Each free-running wheel of a pool-floor robot needs a bearing between its polypropylene hub and a stainless axle. Measure from the hub's inner face, positive outward.

1. The hub is 17 mm across at that face. Its bore is 12.0 mm there and tapers to 11.6 mm at the outer face, at +20.
2. The axle is 8 mm in diameter. The front one stands square to the side walls; the rear one pivots in the left wall and swings up to 2 degrees in a slot in the right wall, 300 mm away.
3. The robot's side wall stands at −3.5, and a retaining washer at +20.4. The wheel must not rub on the wall.
4. Load is 25 N when the robot is set down full of water; it turns below 60 rpm.
5. It runs in chlorinated water with fine sand, and nobody greases it.
6. 120,000 are needed a year.

With no grease, the pool water has to lubricate the joint. Acetal slides well on wet stainless steel and swells far less in water than nylon, so the clearance lasts. It is injection moulded. Its weak spot is chlorine, which slowly attacks acetal and can crack it where it is under tension. The press fit squeezes the sleeve instead, but its life in pool water is unproven: soak bushes, pressed into hubs, in chlorinated water before the material is settled.

The bore is 8.2 mm at its waist and opens at 0.55 degrees toward both ends, because a pin from each mould half forms it. The ends reach 8.4 mm, which also gives sand a way out. At 25 N the load is small.

Outside, the sleeve tapers with the hub's bore and is about 0.06 mm larger, for a light press fit. That fit only has to centre it. A flange 3 mm thick lies between hub and side wall, so the bush can't work its way out, and 0.5 mm of running gap remains on a square axle. At the rear axle's full swing the flange's rim tips 0.3 mm toward the wall (8.5 × sin 2°), and the right wheel is drawn in by 0.2 mm more (300 × (1 − cos 2°)). That takes up the gap there, but the wheel can still move out by the 0.4 mm at the washer, so it isn't pinched. The sleeve ends at 19.8, just inside the hub, so the washer meets the hub first.

CAD program (build123d, mm):

```python
"""Wheel bush. Its flange keeps it between the robot's side wall and the wheel, so its fit only centres it."""

import math
from build123d import *

DRAFT = 1.0
FINE_DRAFT = 0.55
HUB_R = 8.5
HUB_L = 20
BUSH_D = 12
BUSH_BORE = 8.2
BUSH_FLANGE = 3
BUSH_WAIST = (HUB_L - BUSH_FLANGE) / 2  # the bore is drafted both ways from here


def lean(height, angle=DRAFT):
    return height * math.tan(math.radians(angle))


def outline(corners, plane=Plane.XY):
    """A sketch through the corners; a third number rounds that corner."""
    with BuildSketch(plane) as sketch:
        Polygon(*[c[:2] for c in corners], align=None)
        for c in corners:
            if len(c) > 2:
                fillet(sketch.vertices().sort_by_distance((*c[:2], 0))[0], c[2])
    return sketch.sketch


def lathe(corners, plane=Plane.XY, mode=Mode.ADD, arc=360):
    """Revolves (radius, height) corners about the plane's normal."""
    section = outline(corners, Plane(plane.origin, x_dir=plane.x_dir, z_dir=-plane.y_dir))
    return revolve(section, Axis(plane.origin, plane.z_dir), arc, mode=mode)


r, bore, end = BUSH_D / 2 + 0.035, BUSH_BORE / 2, HUB_L - 0.2
tip, wide = r - lean(end - 0.6, FINE_DRAFT), bore + lean(end - BUSH_WAIST, FINE_DRAFT)
with BuildPart() as bush:
    lathe([(wide + 0.4, -BUSH_FLANGE), (HUB_R - 0.1, -BUSH_FLANGE), (HUB_R, 0), (r, 0), (tip, end - 0.6), (tip - 0.4, end), (wide, end), (bore, BUSH_WAIST), (wide, 0.4 - BUSH_FLANGE)])

result = bush.part
```
